Neighbouring coils in a motor's stator belong to different phases, and their enamel alone should not keep them apart. Each motor has twelve gaps to fill, so 144,000 pieces a year.

- The gap lies along a radius. It is 2 mm wide at 42.7 mm from the motor's axis and 3.2 mm at 53.6 mm.
- The coils' flanks are straight for 48 mm along the axis, then curve away from each other at both ends.
- The piece goes in endways after the coils are in place, and must not drift toward the rotor before resin is poured round it.
- 283 V peak between phases, from a 200 V supply.
- Coils at up to 120 °C; flame-retardant.
- It must not cut the enamel as it slides in.

The gap widens outward, so a strip of even thickness would lie loose at one side. I make a solid wedge, 1.95 mm thick at the inner edge and 3.15 mm at the outer, over 10.2 mm of the gap's depth. It nearly fills the gap, and because the gap narrows inward it cannot slip toward the rotor.

The length is 56 mm. That is 4 mm past each end of the straight flanks, to where the coils have already curved apart.

Flame-retardant PBT with 30% glass insulates and stays stiff at 120 °C. At 144,000 a year a mould is soon paid for, and it forms the taper directly. The tool parts in the wedge's middle plane and is gated at one end. Long edges are rounded to 0.6 mm and the ends chamfered by 0.4 mm, so the strip slides past the wire without scraping it.

The part in FreeCAD (millimetres):

```python
"""Phase separator. A wedge between two coils, thicker toward the yoke.

The origin is the wedge's centre, 48.1 mm from the motor's axis; X points away from that axis and Y runs along it.
"""

import FreeCAD as App
import Part
from FreeCAD import Vector

COIL_GAP, SEPARATOR, SEPARATOR_PLAY = (2, 3.2), (10.2, 56), 0.05  # a wedge fills the gap between two coils

half, (thin, thick) = SEPARATOR[0] / 2, ((gap - SEPARATOR_PLAY) / 2 for gap in COIL_GAP)
end = SEPARATOR[1] / 2
corners = [(-half, -thin), (half, -thick), (half, thick), (-half, thin)]
points = [Vector(x, -end, z) for x, z in corners]
section = Part.Face(Part.makePolygon(points + points[:1]))
strip = section.extrude(Vector(0, SEPARATOR[1], 0))
strip = strip.makeFillet(0.6, [e for e in strip.Edges if abs(e.CenterOfMass.y) < 0.01])
strip = strip.makeChamfer(0.4, [e for e in strip.Edges if abs(e.CenterOfMass.y) > end - 0.01])

result = strip
Part.show(result)
```
